- Closes the front of a rolling robot's round base. Eight infrared obstacle sensors look out through it, and should not be seen.
- Datum: the base's upright axis and the floor.
- Shell below: its edge is at height 78, radius 188. A lip inside that edge rises to 80, with an outer radius of 186.1.
- Cover above: leaves an opening of 178.2° up to height 100.1, with a rebate behind its edge up to 103.3, which starts 1.4 mm behind the outer face and spans 177°. It comes down last and can hold the part.
- Outer face: continues the cover's arc through (radius, height) 188, 78; 175, 116; 149, 148.
- Sensors: fronts at radius 180.2, height 89.4, leaning 15°, at 11, 33, 55 and 77° each side of straight ahead. Each carries 3 mm of foam that wants 0.5 to 1 mm of squeeze.
- Shoes and toys hit it; it is wiped with a damp cloth.
- 2,000 a year.

The part must pass infrared, look dark and survive kicks, so it is moulded in infrared-passing polycarbonate. A 3 mm wall leaves the foam 2.2 mm, a squeeze of 0.8.

No screw should show or block a sensor, so the neighbours trap it. Along the bottom, a rebate 2.3 mm high leaves the outer 1.5 mm of wall to hang over the lower shell's lip. Along the top, a lip 3 mm high stands 1.6 mm behind the outer face and slips into the cover's rebate. It covers 176°, so it stops short of the band's ends.

The band narrows upward and pulls off its core along the axis; its ends lean 3° for the same pull. A gate on the face would show, and one on an edge would spoil a seam. The sprue therefore lands on a tab 14 mm wide behind the upper lip, where its stub touches nothing.

The model, in CadQuery:

```python
"""Sensor window band."""

import math
import cadquery as cq

WALL = 3
SHUT_OFF = 3
LAP = 3  # height of a half-wall lip
SPLIT_Z = 78
BAND_Z = 100
WAIST_Z = 148
BASE_R = 188
COVER_CURVE = [(BASE_R, SPLIT_Z), (175, 116), (149, WAIST_Z)]
BAND_ANGLE = 178
GATE_TAB, GATE_TAB_X = (20, 14, 4), -180  # behind the band's upper lip, where the gate's stub touches nothing
FAR = 1500


def polar(radius, angle):
    return radius * math.cos(math.radians(angle)), radius * math.sin(math.radians(angle))


def inset(curve, by):
    """A rising (radius, height) curve moved toward the axis, square to itself."""
    edge = cq.Edge.makeThreePointArc(*[cq.Vector(r, z, 0) for r, z in curve])
    places = [(edge.positionAt(d), edge.tangentAt(d)) for d in (0, 0.5, 1)]
    return [(p.x - by * way.y, p.y + by * way.x) for p, way in places]


def base_dome(wall=0):
    start, middle, end = inset(COVER_CURVE, wall)
    return (
        cq.Workplane("XZ")
        .moveTo(0, start[1])
        .lineTo(*start)
        .threePointArc(middle, end)
        .lineTo(0, end[1])
        .close()
        .revolve(360, (0, 0, 0), (0, 1, 0))
    )


def dome_room():
    """The room under cover and band, with the rebate for the lower shell's lip."""
    rebate = (
        cq.Workplane("XZ")
        .polyline([(0, SPLIT_Z - 1), (BASE_R - 1.5, SPLIT_Z - 1), (BASE_R - 1.8, SPLIT_Z + 2.3), (0, SPLIT_Z + 2.3)])
        .close()
        .revolve(360, (0, 0, 0), (0, 1, 0))
    )
    return base_dome(WALL).union(rebate)


def band_sector(angle, top):
    return (
        cq.Workplane("XY", origin=(0, 0, SPLIT_Z - 2))
        .polyline([polar(300, 180 + angle / 2), (0, 0), polar(300, 180 - angle / 2), (-300, 300), (-300, -300)])
        .close()
        .extrude(top - SPLIT_Z + 2, taper=SHUT_OFF)
    )


def sensor_band_outside():
    band = base_dome().intersect(band_sector(BAND_ANGLE, BAND_Z))
    lip = base_dome(WALL / 2 + 0.1).intersect(band_sector(BAND_ANGLE - 2, BAND_Z + LAP))
    above_split = cq.Workplane("XY", origin=(0, 0, SPLIT_Z)).box(FAR, FAR, FAR, centered=(True, True, False))
    return band.union(lip).intersect(above_split)


def sensor_band_inside():
    length, width, radius = GATE_TAB
    tab = (
        cq.Workplane("XY", origin=(GATE_TAB_X, 0, BAND_Z - 0.5))
        .placeSketch(cq.Sketch().rect(length, width).vertices().fillet(radius))
        .extrude(2 * LAP, taper=-SHUT_OFF)
    )
    return dome_room().cut(tab)


outside = sensor_band_outside()
inside = sensor_band_inside()

result = outside.cut(inside)
```
